A small electronics enclosure, 130 mm high and 90 mm wide, hangs upright in front of an operator's gripper from a cross tube, and needs a support between the two. Above, two steel clamp caps on that tube offer flat undersides, 40 mm from front to back and tipped 10 degrees up toward the front, with an 18 mm gap between them; notches for their screws begin 15.5 mm to either side of the middle, leave the middle 24 mm from front to back whole, and must stay open to a key. From the centre of those undersides, the enclosure's flat back stands 20 mm forward, with two M4 screws on the centre line at 86.3 and 110.3 mm down and its lower edge at 199.3 mm; someone may pull on the box with 200 N, and 40 supports are wanted each year.

Rectangular tube, 40 x 30 x 4 mm, does this with one mitre cut and two tapped holes. Its 40 mm side matches the caps' undersides from front to back and puts the front face exactly where the enclosure's back must be. Its 30 mm side bridges the gap, lands 6 mm on each cap for the weld, and stops 0.5 mm short of the screw notches. Beside the notches that leaves no room for a fillet, so each side is welded only along the 24 mm between them.

The top is sawn at 10 degrees, so the post hangs upright under the tipped caps. On the centre line it is 120 mm long, which leaves about 10 mm below the lower screw.

Strength is no issue: 200 N at the enclosure's lower edge, 199 mm down, gives 40 N m, or at most 11 MPa in the tube. The weld bears more: two 24 mm runs of 3 mm fillet, with a throat of 2.1 mm, have a section modulus of 2 x 2.1 x 24² / 6 = 403 mm³, which gives about 100 MPa, under half of S235's yield. The 4 mm wall is there for the threads. It holds more than five turns of M4, so the enclosure screws on from its own inside and needs no nuts within the tube. S235 welds readily and is powder-coated.

The part in CadQuery (millimetres):

```python
"""Enclosure post."""

import math
import cadquery as cq

BAR_Z = 245
CLAMP_BACK = 21
HEAD_TIP = 10
CASE_Z = 90
CASE_SCREWS = [(0, 24), (0, 48)]
CASE_TAP = 4
STUB_D, STUB_W, STUB_WALL, STUB_R, STUB_LENGTH = 40, 30, 4, 6, 120
STUB_Z = BAR_Z + CLAMP_BACK * math.sin(math.radians(HEAD_TIP - 90))
STUB_HOLES = [(x, CASE_Z + y - STUB_Z) for x, y in CASE_SCREWS]


def rounded_bar(width, height, radius):
    return (
        cq.Workplane("XY", origin=(0, 0, -STUB_LENGTH))
        .rect(width, height)
        .extrude(STUB_LENGTH + STUB_D)
        .edges("|Z")
        .fillet(radius)
    )


post = rounded_bar(STUB_D, STUB_W, STUB_R).cut(
    rounded_bar(STUB_D - 2 * STUB_WALL, STUB_W - 2 * STUB_WALL, STUB_R - STUB_WALL)
)

# The top end is cut at the tip of the head
above = (
    cq.Workplane("XY")
    .box(3 * STUB_D, 3 * STUB_D, 2 * STUB_D, centered=(True, True, False))
    .rotate((0, 0, 0), (0, 1, 0), -HEAD_TIP)
)
post = post.cut(above)

# Tapped holes through the front wall
screws = (
    cq.Workplane("YZ", origin=(STUB_D / 2, 0, 0))
    .pushPoints(STUB_HOLES)
    .circle(CASE_TAP / 2)
    .extrude(-(STUB_WALL + 2))
)
result = post.cut(screws)
```
